Design the spring that shuts a small plastic jaw on a chromatography column. It sits round a 7 mm spacer on the hinge pin, between lugs 11.1 mm apart, and walls on both parts leave 5.3 mm of radius round the axis. One end rests on a fixed wall 5.4 mm from the axis, square to the jaw's shut face. The other bears on the jaw's back, a flat 5 mm from the axis at 33° to that face. The jaw must be held shut when empty and opens 86°; a finger pushes 33 mm from the pin and shouldn't need more than 8 N. Two clips together carry an 8 N column, 25.4 mm thick, by friction. Solvent vapour is present, and 6,000 springs are needed a year.

A torsion spring round the pin uses the space that the hinge already has. It is coiled from stainless 301 wire, which stands the solvent vapour.

Wire of 1.3 mm on a 9 mm mean diameter gives a coil 10.3 mm across, inside the 10.6 mm available. Seven turns at 1.35 mm pitch make it 10.7 mm long between the lugs. Opening winds the coil tighter, but its bore stays above 7.3 mm and clears the spacer.

The rate is EI / L = 185,000 x 0.14 / 198 = 131 N mm per radian. A preload of 18° gives 0.04 N m on the shut jaw. At 86° open the torque is 0.24 N m, or about 7 N at the finger.

A 25.4 mm column holds the jaw about 73° open, where the torque is 0.21 N m. The jaw presses on it some 17.5 mm from the pin, with 12 N. Two clips press on both sides, 48 N in all, so 8 N needs a friction of 0.17. Dry acetal on steel gives about 0.2. That is a thin margin, and a wet column may slip, so one this heavy should hang with its end nut on the upper clip.

The price of that grip is stress: 32 x 240 / (π x 1.3³) = 1,110 MPa, and about 1,240 at the inside of the coil. That is close to the wire's limit, so life must be tested. One leg is straight; the other bends to lie flat along the jaw's back.

The model shows the spring's free shape. Coiled to the shape that it takes on the shut jaw, where both legs just touch their walls, it would have no preload and would not hold an empty jaw shut. So the bent leg is turned back 18° about the axis, against the way the jaw opens, and the spring is wound up by that much as it is fitted.

The model, in build123d:

```python
"""Clip spring in its free shape, from which the shut jaw winds it 18°. The pin's axis is z; x runs along the jaw's shut face."""

import math
from build123d import *

KNUCKLE_R = 5
JAW_FACE = 33
SPRING_WIRE, SPRING_R, SPRING_TURNS, SPRING_PITCH = 1.3, 4.5, 7, 1.35
SPRING_LEG = 8
SPRING_TOE = 8
SPRING_KNEE = 2.2
SPRING_SPLAY = 2
SPRING_PRELOAD = 18  # the bent leg is turned back so far from its place on the shut jaw


def polar(r, angle):
    return r * math.cos(math.radians(angle)), r * math.sin(math.radians(angle))


SPRING_SWEEP = 360 * SPRING_TURNS - SPRING_SPLAY - SPRING_PRELOAD
SPRING_RISE = SPRING_PITCH * SPRING_SWEEP / 360


def spring_ends():
    """The inner leg's tip and root, and the outer leg's root, knee and tip."""
    start = Vector(*polar(SPRING_R, SPRING_SPLAY), -SPRING_RISE / 2)
    finish = Vector(*polar(SPRING_R, -SPRING_PRELOAD), SPRING_RISE / 2)
    face = Vector(*polar(1, JAW_FACE + 90))
    knee = finish + Vector(*polar((KNUCKLE_R + SPRING_WIRE / 2 - SPRING_R * face.X) / face.Y, 90 - SPRING_PRELOAD))
    return start + Vector(*polar(SPRING_LEG, SPRING_SPLAY - 90)), start, finish, knee, knee + Vector(*polar(SPRING_TOE, JAW_FACE - SPRING_PRELOAD))


tip, start, finish, knee, toe = spring_ends()
with BuildPart() as part:
    with BuildLine() as coil:
        add(Rot(0, 0, SPRING_SPLAY) * Edge.make_helix(SPRING_PITCH, SPRING_RISE, SPRING_R, center=(0, 0, -SPRING_RISE / 2)))
    with BuildLine() as path:
        Line(tip, start)
        add(coil.line)
        FilletPolyline(finish, knee, toe, radius=SPRING_KNEE)
    with BuildSketch(Plane(origin=tip, z_dir=start - tip)):
        Circle(SPRING_WIRE / 2)
    sweep(path=path.line, transition=Transition.TRANSFORMED)

result = part.part
```
